When the generator set's 400 V breaker trips, its arc chutes vent hot gas upward between the incoming cable lugs. An insulating wall is needed in each of the three gaps: 2,400 a year for 800 sets.

Heights are from the breaker's top, depths from its mounting face. Each gap has a slot in the breaker's top, 2 mm wide and 23 mm deep, from 6 to 99 mm in front. The steel mounting plate behind rises to 4 mm.

Conductors stand at 45 mm pitch, the slots midway. Terminal bolt heads reach 49 mm in front. The lugs lie above: palms 37 mm wide end 33 mm behind, then 25 mm barrels run on to 85 mm behind and reach 76 mm high. Thin sensing wires cross the gaps 74 mm in front, between 72 and 86 mm high.

The box's roof is at 117 mm, and a cable clamp begins 101 mm behind.

Between two palms there is 45 − 37 = 8 mm of air. That is little once arc gas fills it, so a solid wall has to stand there.

I cut it on a flatbed cutter from 1.5 mm flame-retardant polycarbonate sheet. The wall is flat, so it needs no mould, and this thickness leaves 3.25 mm to each palm.

A tongue 92 mm long and 23 mm deep stands in the slot, where silicone holds it. In a 2 mm slot, 2 mm sheet would leave the silicone no room, and sheet that runs slightly thick wouldn't go in at all. The 1.5 mm sheet leaves 0.25 mm on each side, and the tongue is 0.5 mm short of the slot at each end. The front edge stands 50 mm ahead of the terminal bolts. Behind the tongue the lower edge steps up to pass 2 mm over the steel plate.

The wall ends 56 mm behind the mounting face. That is 23 mm past the palms, where only the barrels remain and the air gap has grown to 20 mm. Its top, at 96 mm, is 20 mm above the barrels. Toward the front it drops to 50 mm, so that the sensing wires cross 22 mm above it.

The part in build123d (millimetres):

```python
"""Phase barrier. Set with silicone in a slot of the breaker, it parts the line bars and their lugs over the arc chutes' vents.

Drawn in the generator set's coordinates: the breaker's top is at z = 816, its mounting face at y = -481, and the front lies toward -Y. The wall's mid-plane is x = 0.
"""

from build123d import *

RIGHT = (1, 0, 0)
REAR = (0, 1, 0)
UP = (0, 0, 1)
T = 2
BEND_R = 3
NOTCH = T + BEND_R + 1
BREAKER_AT = (770, 688)
BREAKER = (140, 256, 105)
PLATE_Y = -481
BAR_Z = (400, 866)
BARRIER_T = 1.5  # in a slot 2 wide; silicone fills the rest
BARRIER_PLAY = 0.5  # for silicone, at each end of the tongue
BARRIER_Y = (-580, -538, -425)
BARRIER_TOP = 912
BARRIER_TONGUE = 23
PLATE_Z = (450, 820)


def polygon(*corners):
    """A closed outline; a third number at a corner rounds it."""
    with BuildSketch() as outline:
        Polygon(*[c[:2] for c in corners], align=None)
        for corner in corners:
            if corner[2:] and corner[2]:
                fillet(outline.vertices().sort_by_distance((*corner[:2], 0))[0], corner[2])
    return outline.sketch


def pair(offset, centre=0):
    return centre - offset, centre + offset


ACROSS = {"x": (Plane.YZ, RIGHT), "y": (Plane.XZ, REAR), "z": (Plane.XY, UP)}


def pad(axis, lo, hi, sketch, mode=Mode.ADD):
    plane, way = ACROSS[axis] if isinstance(axis, str) else (axis, axis.z_dir)
    extrude(sketch.moved(Pos(Vector(way) * min(lo, hi)) * plane.location), abs(hi - lo), dir=way, clean=len(sketch.faces()) < 12, mode=mode)


(front, step, back), sole, heel = BARRIER_Y, BREAKER_AT[1] + BREAKER[1] / 2, PLATE_Y - NOTCH
front, heel = front + BARRIER_PLAY, heel - BARRIER_PLAY
with BuildPart() as barrier:
    pad("x", *pair(BARRIER_T / 2), polygon((front, sole - BARRIER_TONGUE, 3), (heel, sole - BARRIER_TONGUE, 3), (heel, PLATE_Z[1] + T, 2), (back, PLATE_Z[1] + T, 5), (back, BARRIER_TOP, 5),
                                           (step, BARRIER_TOP, 5), (step, BAR_Z[1], 5), (front, BAR_Z[1], 5)))

result = barrier.part
```
